At the rear of a thin wing panel, something must join the upper and lower skins and give the trailing pieces a face to stand against. The panel is 1,052 mm long between root rib and tip; at its rear edge the skins' inner faces are 5.4 mm apart, the lower one flat and the upper one rising forward at 11.5°. Fixed edges are bonded behind it at both ends, and a 900 mm control surface hangs between them from the upper skin, with about 6 N of air load. Foam fills the wing ahead. Forty are needed yearly, from −10 to 40 °C.

The load is small and spread over the whole length, so what counts is low weight, straightness and a good glue face. Spruce gives all three, and a constant section can be sawn to length from one bevelled strip.

The strip is 5 mm deep, which gives each skin a 5 mm wide bond along 1,052 mm. Its height follows the wing: 5.2 mm at the rear face and 6.2 mm at the front, with the top bevelled at 11.5°. That leaves 0.1 mm for glue on each side.

The rear face is square to the flat underside, so the fixed edges butt against it without fitting. The strip has no holes or notches, since everything that it holds is bonded.

The part in CadQuery (millimetres):

```python
"""Front false spar.

x runs along the span from the strip's middle; y runs aft and z up from the centre of the wing's main spar, 66 mm ahead of the strip's rear face."""

import math
import cadquery as cq

BOND = 0.1  # glue line
ROOT, TIP = 150, 1250  # the wing panel's ends, rib and tip included, from the aircraft's middle
SKIN = 0.75
SPAR = 12
BACK_ANGLE, EDGE_T = 11.5, 1.2
RIB_T, TIP_L, FALSE_SPAR = 8, 40, 5
FLAP_CHORD = 28
HINGE_Y = 66

CORE_H = SPAR + 2 * BOND
UNDER_Z = -CORE_H / 2 - SKIN
EDGE_Y = HINGE_Y + FLAP_CHORD


def top_z(y):
    """The strip's sloping top, a glue line below the inside of the upper skin."""
    a = math.radians(BACK_ANGLE)
    return UNDER_Z + EDGE_T + (EDGE_Y - y) * math.tan(a) - (SKIN + BOND) / math.cos(a)


length = TIP - ROOT - RIB_T - TIP_L
front_y = HINGE_Y - FALSE_SPAR
bottom_z = -CORE_H / 2 + BOND

result = (
    cq.Workplane("YZ")
    .polyline([
        (front_y, bottom_z),
        (HINGE_Y, bottom_z),
        (HINGE_Y, top_z(HINGE_Y)),
        (front_y, top_z(front_y)),
    ])
    .close()
    .extrude(length / 2, both=True)
)
```
